A cap is wanted for the top of a toy drone's propeller. It hides the hub and keeps the propeller's screw from working out.

Heights are from the hub's flat top, which is 9 mm across. A round plastic post, 5.6 mm in diameter, rises from it. The post is straight up to 2.6 mm, then tapers to 5 mm at its end, 3.3 mm up. One side of the post is cut flat over its full height, 1.6 mm from the axis. The screw lies across the post, 1.5 mm above the hub, and bears on that flat. Its head is 2.3 mm in diameter and reaches 2.63 mm from the axis, so it stays inside the post's circle.

The cap turns at up to 5,900 rpm and must stay on. The owner has to get it off by hand, without tools, to change a propeller. The whole aircraft may be no more than 80 mm high, and the hub's top is at 57.5 mm. Make it cheap: the line needs 800,000 a year.

Holding at speed and coming off by hand both depend on the length of the grip, so I keep it short. The bore is 5.5 mm on a 5.6 mm post, but only over 0.8 mm of its straight part. Below that it opens by 0.3 to 0.4 mm in diameter and slides on freely. A notch at the base, 4 mm wide and 0.6 mm high, lets a fingernail lift the cap.

In the gripping zone the bore passes just outside the screw's head, so the screw can't back out.

Polypropylene gives a little and stands being taken off many times. The outside is a smooth dome, 9 mm across to match the hub and 7.5 mm high, which brings the aircraft to 65 mm. The inside is hollowed up to 6.5 mm to save plastic. Parted at the base, it needs no slide, and the notch leans 3° where the mould halves meet.

CAD program (CadQuery, mm):

```python
"""Spinner. Only the top of its bore grips the post, so that a fingernail in the notch lifts it off."""

import cadquery as cq

SHUT_OFF = 3  # the notch's edges lean so far, in degrees, since the mould's halves shut along them
PRESS = 0.1
LAND = 2.6  # the straight part of the post, from the hub's top
HUB = (8.3, 13.7)
POST_D = 5.6
POST_TOP = 17
SPINNER_GRIP, NOTCH_W, NOTCH_H = 0.8, 4, 0.6
SPINNER = [(4.5, 0), (4.25, 2.2), (3.4, 4.6), (1.9, 6.6), (0, 7.5)]


def nail_notch():
    return (
        cq.Workplane("XY")
        .center(0, -(5 + 3.6) / 2)
        .rect(NOTCH_W, 5 - 3.6)
        .extrude(NOTCH_H, taper=SHUT_OFF)
    )


bore, depth = (POST_D - PRESS) / 2, POST_TOP - HUB[1] + 0.2
spinner = (
    cq.Workplane("XZ")
    .moveTo(*SPINNER[0])
    .spline(SPINNER[1:], tangents=[(-0.03, 1), (-1, 0.2)], includeCurrent=True)
    .lineTo(0, 6.5)
    .lineTo(1.3, 5.9)
    .lineTo(bore - 0.2, depth + 0.6)
    .lineTo(bore, depth - 0.2)
    .lineTo(bore, LAND - SPINNER_GRIP)
    .lineTo(bore + 0.15, LAND - SPINNER_GRIP - 0.3)
    .lineTo(bore + 0.2, 0)
    .close()
    .revolve(360, (0, 0, 0), (0, 1, 0))
    .cut(nail_notch())
)

result = spinner
```
